- Fixed end stop for the vertical axis of a robot arm. A sleeved pin on the turntable strikes it from either side, at about 167° of swing.
- Datum: the vertical axis, with z from the robot's foot. The stop is centred on x = 0, on the +y side.
- The pin points outward at z = 374. Its sleeve is 30 mm across and spans radius 125 to 149.
- The turntable's neck has a radius of 124, from z = 358 up. Its cheeks pass over the stop, with their undersides at z = 390.
- The lid below has its top at z = 356, out to a radius of 149. It offers a notch 70.1 wide with its floor at z = 343 and its inner wall at y = 122.5, with 3 mm corner radii. Two M8 threads lie at x = ±24, y = 136.
- Worst load: a crash at full speed. It bends the pin, 20 mm of soft C45 steel, which is then renewed; the stop must outlast it. A stall of 1,900 Nm puts 14 kN sideways at the pin.
- Wet surroundings; 100 a year.

The blow comes sideways, 31 mm above the notch's floor, so the block needs a wide foot and a stout horn. The foot is 70 mm wide and fills the notch to 0.1 mm. The notch's walls take the sideways thrust, and the two M8 screws hold the block down.

The horn rises to z = 386, past the pin's centre and 4 mm under the cheeks. The pin arrives at 12.7° to the block's middle line, so each flank slopes by as much and meets the sleeve flat, at 167°. The horn widens from 31 mm inside to 39 mm outside. On parallel flanks the sleeve would strike only the inner edge, 1 mm from the neck, and its outer end would stand off by 5 mm. There a crash would have to shear the pin, at 314 x 196 = 62 kN, which would put 396 MPa into a plain horn of 26 x 25 mm, against a yield of 345 for S355.

In a crash the pin should give way first. The horn therefore starts 12 mm behind the foot's inner face, which leaves the pin room to bend beside the neck once the sleeve is squashed. It touches the pin no nearer than 13 mm from the neck, so the pin bends at 1,333 x 340 / 13 = 35 kN at most. The sloped flank takes that as 34 kN sideways and 7.7 kN outward. At the horn's root, 18 mm deep, they add up to 34,000 x 18 / 2,883 + 7,700 x 18 / 1,674 = 295 MPa, under the yield. A horn 13 mm deep, from 25 mm bar, would come to 453 MPa by the same sum. A stall's 14 kN puts 118 MPa into the horn.

The notch is open outward, so there the screws hold the block. A crash also tips it, about the foot's far side, 59 mm from the nearer screw, and about the lid's edge, 11 mm outside both. With the walls' thrust 24.5 mm below the blow, that pulls the nearer screw with 34,000 x 24.5 / 59 + 7,700 x 31 / 22 = 25 kN. The screws are therefore of class 12.9, good for 35 kN; class 8.8 is good for 21.

The block starts at y = 125.5. That clears the neck by 1.5 mm and the notch's corner radii. It ends at y = 155.5, past the edge of the lid's top, where only the cheeks pass over it. The screw heads are sunk 7 mm, so they end 2 mm under the passing sleeve.

It is sawn from 80 x 30 flat bar. The foot's sides and underside, the shoulders round the horn, and the horn's flanks and inner face are milled, then it is drilled and painted. The foot's sides and underside are masked, since 0.06 mm of paint on each side would use up the notch's 0.1 mm; they are greased against rust when the block is fitted.

CAD program (CadQuery, mm):

```python
"""Stop block. The origin is the centre of the robot's foot; the vertical axis stands at x = -30."""

import cadquery as cq

CLEAR = {3: 3.4, 4: 4.5, 5: 5.5, 6: 6.6, 8: 9, 10: 11, 12: 13.5, 16: 18}
HEAD = {3: 5.5, 4: 7, 5: 8.5, 6: 10, 8: 13, 10: 16, 12: 18, 16: 24}      # ISO 4762

J1_X = -30                        # the vertical axis, from the centre of the robot's foot
RING_Z = 356
STOP_BLOCK_W = 70
STOP_BLOCK_Y = (125.5, 155.5)
STOP_HORN_Y = (137.5, 155.5)      # leaves the pin room to bend beside the neck
STOP_HORN_W = (31.2, 39.3)        # inside and outside: the flanks slope by 12.7 degrees, and meet the sleeve flat
STOP_BLOCK_Z = (343, 386)
STOP_BLOCK_SCREWS = [(J1_X + x, 136) for x in (-24, 24)]      # class 12.9

(inside, outside), (start, end) = STOP_HORN_W, STOP_HORN_Y
horn = (
    cq.Workplane("XY", origin=(0, 0, STOP_BLOCK_Z[0]))
    .polyline([
        (J1_X - inside / 2, start),
        (J1_X + inside / 2, start),
        (J1_X + outside / 2, end),
        (J1_X - outside / 2, end),
    ])
    .close()
    .extrude(STOP_BLOCK_Z[1] - STOP_BLOCK_Z[0])
)

stop = (
    cq.Workplane("XY", origin=(J1_X, STOP_BLOCK_Y[0], STOP_BLOCK_Z[0]))
    .box(
        STOP_BLOCK_W,
        STOP_BLOCK_Y[1] - STOP_BLOCK_Y[0],
        RING_Z - STOP_BLOCK_Z[0],
        centered=(True, False, False),
    )
    .union(horn)
    .copyWorkplane(cq.Workplane("XY", origin=(0, 0, RING_Z)))
    .pushPoints(STOP_BLOCK_SCREWS)
    .cboreHole(CLEAR[8], HEAD[8] + 1.5, 7, depth=RING_Z - STOP_BLOCK_Z[0])
)

result = stop
```
